A fan motor sits outside an incubator's insulation and its 6 mm shaft runs into the humid chamber. We need the part that holds the shaft seal in line with the motor.

Datum: rear face of the 1 mm steel partition that carries the motor; distances run forward, toward the chamber. The partition has a 22 mm hole, with M4 nuts 28 mm either side of the shaft. The motor's ears share those screws. Its spigot is 15.85 mm in diameter and 2.5 mm long. The chamber wall is at 38 mm, with a silicone grommet of 19 mm bore that must seal on your part. The impeller's back is at 49 mm. The lip seal is 16 mm outside and 5 mm wide, pressed in from the chamber side.

Conditions: 37 °C, 95 % humidity, ethanol. Little load. 3,000 a year.

Seal and motor stay in line if one part locates both, so this is a flange and a tube moulded together. PBT with 30 % glass holds its size in moisture and carries far less heat out of the chamber than metal would.

The flange, 70 x 28 x 2.5 mm, is clamped under the motor's ears. Its 16 mm bore takes the whole length of the spigot.

The tube reaches 45 mm forward: 7 mm past the chamber wall and 4 mm short of the impeller. It tapers from 20.8 to 20 mm, which clears the partition's hole and squeezes the grommet by about 0.56 mm a side. At the front is a pocket 16 mm wide and 5 mm deep for the seal, backed by a 2 mm shelf with a 10 mm hole for the shaft. Walls stay between 2 and 3 mm.

The part in OpenSCAD (millimetres):

```openscad
// Seal carrier. Centred on the motor's spigot, it holds the lip seal in line with the shaft; a grommet seals it to the chamber.
// z = 0 is the partition's rear face; forward, toward the chamber, is -z.

$fn = 96;
eps = 0.01;

CLEAR = 4.8;
MOTOR_PITCH = 56;  // screw pitch

CARRIER_FLANGE = 2.5;
CARRIER_REACH = 45;
SEAL_D = 16;
SEAL_WIDTH = 5;

r = SEAL_D / 2;
seat = SEAL_WIDTH - CARRIER_REACH;

module holes(places, d, reach = 4)
    for (place = places)
        translate(place) cylinder(d = d, h = 2 * reach, center = true);

// A rounded rectangle, extruded.
module pad(width, height, corner, depth)
    linear_extrude(depth)
        offset(r = corner)
            square([width - 2 * corner, height - 2 * corner], center = true);

// A profile of [radius, z], revolved about z.
module turned(profile)
    rotate_extrude() polygon(profile);

module carrier()
    difference() {
        union() {
            pad(MOTOR_PITCH + 14, 28, 5, CARRIER_FLANGE);
            // The sleeve runs up into the flange.
            turned([
                [0, -CARRIER_REACH], [r + 2, -CARRIER_REACH], [r + 2.4, 0],
                [r + 2.4, CARRIER_FLANGE / 2], [0, CARRIER_FLANGE / 2]
            ]);
        }
        holes([for (side = [-1, 1]) [side * MOTOR_PITCH / 2, 0, 0]], CLEAR);
        // Seal pocket, shoulder and tapered bore.
        turned([
            [0, -CARRIER_REACH - eps], [r, -CARRIER_REACH - eps], [r, seat],
            [5, seat], [5, seat + 2], [r - 0.5, seat + 2], [r, 0],
            [r, CARRIER_FLANGE + eps], [0, CARRIER_FLANGE + eps]
        ]);
    }

carrier();
```
